The nose of our floor robot rests on a trailing caster. Please design the body that turns in the chassis and carries the roller.

Datum: swivel axis at floor level, mm.
- Chassis: a round pocket 45 across, open below at z 9.4, roof at z 31. A 4 mm steel stem on the axis turns in the roof. It is pushed up through your part and fixed in it; its head is 6.4 across and 1.3 thick.
- Roller: 20 across, 16 wide, axis 7 behind the swivel axis at z 10, on a fixed steel pin 3 across and 26 long.

It must swivel freely all round, among hair and grit, and slide over sill edges. Normal load is about 6 N; on a sill the whole loaded robot, 27.5 N, may rest on it. Yearly need: 500,000.

The part rubs on the chassis roof and slides over sills, so I choose acetal, which is slippery and tough. It is moulded.

Its outside is a ball shape of radius 21 that leaves about 1.5 to the pocket all round and has no corner for a sill to catch. It reaches from z 5 to z 28. A boss of 8 on the axis rises to z 30.9 and takes the thrust on the roof.

The roller's well is 17 wide and 22 long, with a roof at z 21.6. The stem's head hangs beneath that roof and ends at z 20.3, just clear of the roller's top at z 20. The stem's bore is 3.91 at its waist, a press fit.

Blocks beside the well hold the pin in 2.96 bores, each over about 4.5. At 27.5 N they see 13.7 / (3 × 4.5) = 1 MPa. Two side pins in the mould core these bores. The rest is hollowed to walls of about 1.8. Two places stay thicker: 3.1 behind the well, where its wall runs into the ball's, and up to 3.5 under the pin's bores. They may sink a little, but that only draws the outside inward, away from pocket and sill.

The part in FreeCAD (millimetres):

```python
"""Caster swivel."""

import math
import FreeCAD as App
import Part
from FreeCAD import Vector

DRAFT, FINE_DRAFT = 0.7, 0.55
SIDES = (1, -1)  # left, right
CASTER_ROOF = 31
CASTER_TOP = 39
CASTER_TRAIL, CASTER_R, CASTER_WIDTH, BALL_R = 7, 10, 16, 21
STEM = 4
STEM_Z = (2 * CASTER_R + 1.6, CASTER_TOP + 3)


def polygon(points, r=0):
    """An outline through (x, y) or (x, y, corner radius)."""
    corners = []
    for i, point in enumerate(points):
        radius = point[2] if len(point) > 2 else r
        at = Vector(point[0], point[1], 0)
        last, following = points[i - 1], points[(i + 1) % len(points)]
        before = (Vector(last[0], last[1], 0) - at).normalize()
        after = (Vector(following[0], following[1], 0) - at).normalize()
        half = before.getAngle(after) / 2
        reach = radius / math.tan(half)
        mid = at + (before + after).normalize() * (radius / math.sin(half) - radius)
        corners.append((radius, at + before * reach, mid, at + after * reach))
    edges = []
    for i, (radius, start, mid, end) in enumerate(corners):
        if radius:
            edges.append(Part.Arc(start, mid, end).toShape())
        edges.append(Part.makeLine(end, corners[(i + 1) % len(corners)][1]))
    return Part.Wire(edges)


def rect(x0, x1, y0, y1, r=0):
    return polygon([(x0, y0), (x1, y0), (x1, y1), (x0, y1)], r)


def prism(plan, z0, z1, draft=DRAFT):
    """The plan (x0, x1, y0, y1, corner radius) at z0, drawn up to z1; it narrows on the way by the draft."""
    x0, x1, y0, y1, r = plan
    inset = (z1 - z0) * math.tan(math.radians(draft))
    start = rect(x0, x1, y0, y1, r)
    end = rect(x0 + inset, x1 - inset, y0 + inset, y1 - inset, r - inset if r else 0)
    return Part.makeLoft([start.translated(Vector(0, 0, z0)), end.translated(Vector(0, 0, z1))], True, True)


def turned(profile):
    """A profile of (radius, z) or (radius, z, corner radius), turned about z."""
    outline = polygon(profile).rotated(Vector(0, 0, 0), Vector(1, 0, 0), 90)
    solid = Part.Face(outline).revolve(Vector(0, 0, 0), Vector(0, 0, 1), 360)
    if solid.Volume < 0:
        solid.reverse()
    return solid


def boss(d, z0, z1, draft=DRAFT):
    height = z1 - z0
    return Part.makeCone(d / 2, d / 2 - height * math.tan(math.radians(draft)), height, Vector(0, 0, z0))


def bore(d, z0, z1, lead=0.3):
    """A through hole from two core pins, which meet at its waist d."""
    mouth = d / 2 + (z1 - z0) / 2 * math.tan(math.radians(FINE_DRAFT))
    return turned([(0, z0), (mouth + lead, z0), (mouth, z0 + lead), (d / 2, (z0 + z1) / 2), (mouth, z1), (0, z1)])


middle = 17


def well_plan(grow):
    return (
        -CASTER_WIDTH / 2 - 0.5 - grow,
        CASTER_WIDTH / 2 + 0.5 + grow,
        CASTER_TRAIL - CASTER_R - 1 - grow,
        CASTER_TRAIL + CASTER_R + 1 + grow,
        2 + grow,
    )


def ball(inset, top):
    return turned([
        (0, 5 + inset),
        (BALL_R - 8 - inset / 2, 5 + inset, 6 - inset),
        (BALL_R - inset - 0.3, middle - 3 + inset / 3, 12 - inset),
        (BALL_R - inset, top),
        (0, top),
    ])


shell = ball(0, CASTER_ROOF - 3).cut(ball(1.8, CASTER_ROOF))
inner = ball(0.5, CASTER_ROOF)
parts = [
    prism(well_plan(1.8), 0, 2 * CASTER_R + 3.4).common(inner),
    boss(8, 2 * CASTER_R + 2, CASTER_ROOF - 0.1),
]
for s in SIDES:
    x0, x1 = sorted((s * CASTER_WIDTH / 2, s * BALL_R))
    parts.append(prism((x0, x1, CASTER_TRAIL - 2.4, CASTER_TRAIL + 2.4, 0), 0, CASTER_R + 2.8, 1).common(inner))
swivel = shell.multiFuse(parts).removeSplitter()

swivel = swivel.cut(prism(well_plan(0), 4, 2 * CASTER_R + 1.6))
swivel = swivel.cut(bore(STEM - 0.09, STEM_Z[0], CASTER_ROOF - 0.1))
swivel = swivel.cut(Part.makeCylinder(2.96 / 2, 2 * BALL_R, Vector(-BALL_R, CASTER_TRAIL, CASTER_R), Vector(1, 0, 0)))

result = swivel.removeSplitter()
Part.show(result)
```
